The front lid of a cart's electrical cabinet is a sheet of 1.2 mm DC01 steel, 681 mm wide and 384 mm high, held by only four screws, and it would drum when the cart is wheeled over thresholds; this part stiffens it from the outside. The screws sit in cup washers 22 mm across, 320 mm either side of the centre line and 22 and 360 mm above the cabinet's floor, and must stay within reach. It is used indoors, and 60 are needed a year.

A second skin is the simplest stiffener for a face that must stay flat. It is laser-cut from the same 1.2 mm DC01 as the lid, so it can be spot-welded on and powder-coated with it. Where the spots tie the sheets together, double thickness gives up to 2³ = 8 times the bending stiffness.

The width of 612 mm reaches between the cup washers with 3 mm to spare at each. The height of 370 mm covers nearly the whole face. Corners are rounded to 3 mm, and there are two 4 mm holes near the lower edge.

The part in OpenSCAD (millimetres):

```openscad
// Lid panel, drawn about its middle, which lies on the lid's centre line, 191 mm above the cabinet's floor; y is up, and z = 0 is the face against the lid.

$fn = 96;

CABINET = [676, 190, 382];
CABINET_SHEET = 1.2;
LID_SCREWS = [for (x = [-320, 320], z = [22, CABINET[2] - 22]) [x, z]];
LID_PANEL_HOLES = [for (x = [-50, 136]) [x, -168]];
eps = 0.01;

module centred(w, h, r) {
    offset(r = r)
        square([w - 2 * r, h - 2 * r], center = true);
}

module holes(d, z0, z1, at) {
    for (p = at)
        translate([p[0], p[1], z0 - eps])
            cylinder(d = d, h = z1 - z0 + 2 * eps);
}

module lid_panel() {
    difference() {
        linear_extrude(height = CABINET_SHEET)
            centred(2 * LID_SCREWS[3][0] - 28, CABINET[2] - 12, 3);
        holes(4, 0, CABINET_SHEET, LID_PANEL_HOLES);
    }
}

lid_panel();
```
